A clear magazine tube, 60 mm in diameter, stands beside a belt and has to be steadied. The support rises from the top of a horizontal 50 mm frame beam, whose slot takes the same corner brackets as the rest of the frame. With the beam's top as datum, the tube runs from 48 to 498 mm up. Two tube clamps meet the support on a plane 50 mm from the tube's axis, at heights of 140 and 335 mm, each with one M6 hammer nut for a 10 mm slot. A sensor bracket uses another such nut on the side facing down the belt, 25 mm from the tube's axis and 91 mm up. The stack's weight does not rest on this piece, but a hand may press down with 150 N at the top. All of it must stay below 600 mm. Dry room, one a year.

Clamps on one side, a sensor on the next and a bracket at the foot all want a slot, so I take a length of the 50 × 50 mm profile with a 10 mm slot in each face. It matches the beam it stands on, and clamps and sensor can be set in height without drilling.

The only work is a square saw cut at 496 mm. That brings the bar almost level with the tube; with a 4 mm cap it ends 2 mm above it, so a flat hand pressing there meets the post rather than the tube's edge.

Strength is no issue: the section has about 1,120 mm² of metal, and 150 N puts 0.13 MPa into it. The post weighs about 1.5 kg.

One corner bracket at the foot holds it upright. This is enough for steadying the tube, but it is not meant as a handle for pulling the machine along.

The part in CadQuery (millimetres):

```python
"""Post."""

import cadquery as cq

PROFILE, PROFILE_R = 50, 3
PROFILE_CORE, VOID, VOID_AT = 12, 10, 17.5
SLOT, LIP = 10, 4.5
SLOT_ROOM, SLOT_SIDE, SLOT_FLOOR, SLOT_DEEP = 20, 9, 12, 14
POST_L = 496


def square_of(half):
    return [(a * half, b * half) for a in (-1, 1) for b in (-1, 1)]


def slot_points(face):
    """The T-slot in a face that lies at y = face."""
    half = [(SLOT / 2, 0), (SLOT / 2, LIP), (SLOT_ROOM / 2, LIP), (SLOT_ROOM / 2, SLOT_SIDE), (SLOT_FLOOR / 2, SLOT_DEEP)]
    return [(u, face - deep) for u, deep in half] + [(-u, face - deep) for u, deep in half[::-1]]


length = POST_L

bar = (
    cq.Workplane("XY")
    .rect(PROFILE, PROFILE)
    .extrude(length)
    .edges("|Z")
    .fillet(PROFILE_R)
)

slot = cq.Workplane("XY").polyline(slot_points(PROFILE / 2)).close().extrude(length)
for i in range(4):
    bar = bar.cut(slot.rotate((0, 0, 0), (0, 0, 1), 90 * i))

voids = cq.Workplane("XY").pushPoints(square_of(VOID_AT)).rect(VOID, VOID).extrude(length)
core = cq.Workplane("XY").circle(PROFILE_CORE / 2).extrude(length)

result = bar.cut(voids).cut(core)
```
